An actuator pushes and pulls its load through this part, which ends the hollow push rod and takes the bracket's pin. Datum: the rod's end face; plus points away from the rod.

1. Rod: 28 mm outside, with an M25 x 1.5 thread inside, 14 mm deep.
2. Bracket: half-inch pin across the axis at +10, clevis 30 mm wide inside, 15 mm free beyond the pin.
3. At assembly the part, already on the rod, passes through a plain bearing with a 28.08 mm bore and a rubber-like wiper.
4. Load: up to 6,000 N along the axis, either way.
5. Outdoors, wet, -25 to +65 C.
6. Quantity: 8,000 a year.

Since the part has to pass the bearing, its head can be no thicker than the rod, so I make it 28 mm, the same as the rod. That also fits the clevis. It is a plain turned piece with one cross hole, and the stresses are low, so free-cutting steel bar is enough and cuts fast. The 13 mm hole leaves about 265 mm2 of the round: 6,000 / 265 = 23 MPa. The head is 21.5 mm long, which leaves 5 mm of steel beyond the hole. In pull that shears at about 24 MPa. The M25 x 1.5 stud is 13 mm long and stops short of the thread's end, so the shoulder seats on the rod. A relief behind the thread lets it do so. Nothing on the part itself keeps the thread from working loose as the load reverses, or keeps water out of the hollow rod, so the stud goes in with thread lock, which does both. It is put all round the thread, on steel free of cutting oil. The hole is countersunk to 17 mm, the tip is chamfered so that it enters the wiper gently, and black zinc guards it against rust. A 15 mm countersink would be only 1 mm deep, and at the hole's sides the round falls away by 1.6 mm, so there the edge would stay sharp and could cut the wiper as the hole passes through. At 17 mm the countersink is 2 mm deep and breaks the edge all round, by about 0.3 mm at the sides.

The model, in build123d:

```python
"""Rod end. Its stud goes in with thread lock, which also seals the hollow rod."""

from build123d import *

PIN_HOLE = 13
PIN_COUNTERSINK = 17  # deep enough to break the edge at the hole's sides too, for the wiper's sake
FRONT_PIN = 449
END_THREAD = (25, 1.5)
ROD_D, ROD_SHOULDER, ROD_TIP = 28, 439, 460.5
END_OUTSIDE = [(23, -13), (END_THREAD[0], -12), (END_THREAD[0], -2.65), (23, -2.65), (23, 0), (ROD_D - 0.6, 0), (ROD_D, 0.3), (ROD_D, ROD_TIP - ROD_SHOULDER - 1.5), (ROD_D - 3, ROD_TIP - ROD_SHOULDER)]


def section(outside, inside=()):
    """Half section of a turned piece; both outlines run toward +Z."""
    inside = list(inside) or [(0, outside[0][1])]
    back = [(0, outside[-1][1])] if inside[-1][0] == 0 else []
    back += [*reversed(inside)] + ([(0, outside[0][1])] if inside[0][0] == 0 and inside[0][1] != outside[0][1] else [])
    with BuildSketch(Plane.XZ) as sketch:
        with BuildLine():
            Polyline([(d / 2, z) for d, z in [*outside, *back]], close=True)
        make_face()
    return sketch.sketch


def pin_hole(z, d):
    """For a half-inch clevis pin, across a round of diameter d."""
    with Locations(*[Plane((0, side * d / 2, z), z_dir=(0, side, 0)) for side in (1, -1)]):
        CounterSinkHole(PIN_HOLE / 2, PIN_COUNTERSINK / 2, d, 90)


with BuildPart() as end:
    revolve(section(END_OUTSIDE), Axis.Z)
    pin_hole(FRONT_PIN - ROD_SHOULDER, ROD_D)

result = end.part
```
